- Lid of a machine column, taken off to reach the belt's tension screws.
- Datum: x from the column centre, y from the base front.
- The covers' upper edges lie in one plane, except the door's: on the +x side, from y = 56.5 to 339.5 mm, it ends 2.5 mm lower. Their outline is 220 mm wide and runs from y = 5 to 515 mm. Both front corners are cut off by 25 x 25 mm, and the rear corners have a 6 mm outer radius.
- Eight posts end in the same plane, tapped M6, at x = ±75 and y = 55, 200, 345 and 490 mm.
- A 30 mm slot in the column's front is open at the top and must be closed there.
- Height above that plane: 5 mm at most, screw heads included.
- Falling powder; nobody stands on it.
- Powder guns at 100 kV work beside the column, so the lid must be earthed. The posts are brass and screwed into the earthed mast.
- 60 a year.

With the posts level with the covers' edges, a flat sheet closes the column without a folded rim. A rim would also stand outside the covers. Above the door a 2.5 mm gap stays, which the door needs to swing. It faces sideways, so falling powder lands on the lid, though a little dust can drift in. I laser-cut it from 1.5 mm steel and powder coat it. A coat all over would insulate the lid, which could then charge up and spark in the powder. So the underside is masked 14 mm across round each hole, and bare steel sits on the posts.

The outline follows the covers, including the cut front corners, and runs straight across the open end of the slot. All corners have a 6 mm radius, which matches the rear bends.

Eight screws look like many for a lid, but they leave no span over 150 mm, so thin sheet lies flat and does not drum. The 7 mm holes give M6 screws half a millimetre of float all round. With 3.3 mm button heads the lid stands 4.8 mm high, inside the 5 mm limit.

CAD program (OpenSCAD, mm):

```openscad
// Top cap.

$fn = 96;

SKIN_T = 1.52;
COLUMN_W = 220;
COLUMN_FRONT = 5;
COLUMN_REAR = 515;
COLUMN_CHAMFER = 25;
SHELL_R = 4.5;
POSTS = [for (x = [-75, 75], y = [55, 200, 345, 490]) [x, y]];
eps = 0.01;

// A sketch through the corners, which are rounded by r.
module outline(corners, r) {
    offset(r = r) offset(delta = -r) polygon(corners);
}

module holes(points, d, depth) {
    for (p = points)
        translate([p.x, p.y, -eps]) cylinder(d = d, h = depth + 2 * eps);
}

half = [
    [COLUMN_W / 2 - COLUMN_CHAMFER, COLUMN_FRONT],
    [COLUMN_W / 2, COLUMN_FRONT + COLUMN_CHAMFER],
    [COLUMN_W / 2, COLUMN_REAR]
];

difference() {
    linear_extrude(SKIN_T)
        outline(
            concat(half, [for (i = [len(half) - 1 : -1 : 0]) [-half[i].x, half[i].y]]),
            r = SHELL_R + SKIN_T
        );
    holes(POSTS, 7, SKIN_T);
}
```
